Over a pneumatic valve island on a machine's side, a fixed roof must carry the tube and conduit entries at the top, so that the cover below it can be removed alone. It fills the 120 mm between the two ears of a sheet-steel chassis. Measured outward from the chassis's back, down from its top edge and across from the front ear: a conduit gland (M27, 34 mm hexagon) sits at 80 out, 12.5 down and 90 across, leaning 30° outward; an M12 bulkhead elbow stands upright at 38 out, 0 down and 68 across; a grommet for an 8 mm hole sits beside the gland at 30 across. The cover's outer face is 101.5 out, and its top edge is 41 down. The conduit tugs as the machine swings. Yearly need: 400.

The part is a strip with two bends, laser-cut from 1.5 mm DC01. It is welded between the ears, which hold it along both sides against the conduit's tug, and powder coated together with the chassis.

A level top takes the upright elbow. Then the sheet slopes down at 30°, so the gland stands square on it and leans outward as asked. The slope is 50 mm long, which leaves a flat for the gland's 34 mm hexagon, about 39 mm over its corners. The last leg turns down in line with the cover's face and ends 40 mm below the top, leaving a 1 mm seam.

The holes are 27.5, 12.5 and 8 mm. All three lie above the seam, so the cover comes off with nothing attached. The roof starts 3 mm from the chassis's back.

The part in OpenSCAD (millimetres):

```openscad
// Valve roof.
//
// The chassis's back lies at x = -56, and outward is -x; its top edge is at z = 36.
// The front ear's inner face is at y = -68, and across is +y.

$fn = 96;
eps = 0.01;

SHEET = 2;  // brackets
SKIN = 1.5;  // covers

BODY_X = 54;
CHASSIS_X = -BODY_X - SHEET;
CHASSIS_Y = [-70, 54];
HOOD = [[CHASSIS_X - 3, 36], [-114, 36], [-157.5, 11]];  // its outer face
HOOD_SEAM = -4;
GLAND_Y = 22;
GLAND_THREAD = 27;
BULKHEAD_AT = [-94, 0, HOOD[0][1]];
BULKHEAD_THREAD = 12;
LOOP_Y = -38;  // a tube comes out through the grommet at LOOP_Y and plugs into the elbow, where it can be unplugged by hand
TUBE_GROMMET = [5, 8, 11];

HOOD_SLOPE = atan2(HOOD[1][1] - HOOD[2][1], HOOD[1][0] - HOOD[2][0]);
GLAND_AT = [(HOOD[1][0] + HOOD[2][0]) / 2, GLAND_Y, (HOOD[1][1] + HOOD[2][1]) / 2];
LOOP_AT = [GLAND_AT[0], LOOP_Y, GLAND_AT[2]];


// A hole down through the skin, from its outer face at z = 0.
module drill(d) {
    translate([0, 0, -SKIN - eps])
        cylinder(d = d, h = SKIN + 2 * eps);
}


// The space under the hood's outer face, run on past both ends of the sheet.
module under_hood() {
    run_on = 10;
    right = HOOD[0][0] + run_on;
    bottom = HOOD_SEAM - run_on;
    polygon([
        [right, HOOD[0][1]],
        HOOD[1],
        HOOD[2],
        [HOOD[2][0], bottom],
        [right, bottom]
    ]);
}


module hood_section() {
    intersection() {
        difference() {
            offset(r = 2 * SKIN) offset(delta = -2 * SKIN) under_hood();
            offset(r = SKIN) offset(delta = -2 * SKIN) under_hood();
        }
        // trimmed at the chassis and at the seam
        translate([HOOD[2][0] - 1, HOOD_SEAM])
            square([HOOD[0][0] - HOOD[2][0] + 1, HOOD[0][1] - HOOD_SEAM + 1]);
    }
}


// Bent to the corners of its outer face, between the ears.
module hood_sheet() {
    y0 = CHASSIS_Y[0] + SHEET;
    y1 = CHASSIS_Y[1] - SHEET;
    translate([0, y1, 0])
        rotate([90, 0, 0])
            linear_extrude(height = y1 - y0)
                hood_section();
}


module roof() {
    difference() {
        hood_sheet();
        translate(GLAND_AT) rotate([0, -HOOD_SLOPE, 0]) drill(GLAND_THREAD + 0.5);
        translate(BULKHEAD_AT) drill(BULKHEAD_THREAD + 0.5);
        translate(LOOP_AT) rotate([0, -HOOD_SLOPE, 0]) drill(TUBE_GROMMET[1]);
    }
}

roof();
```
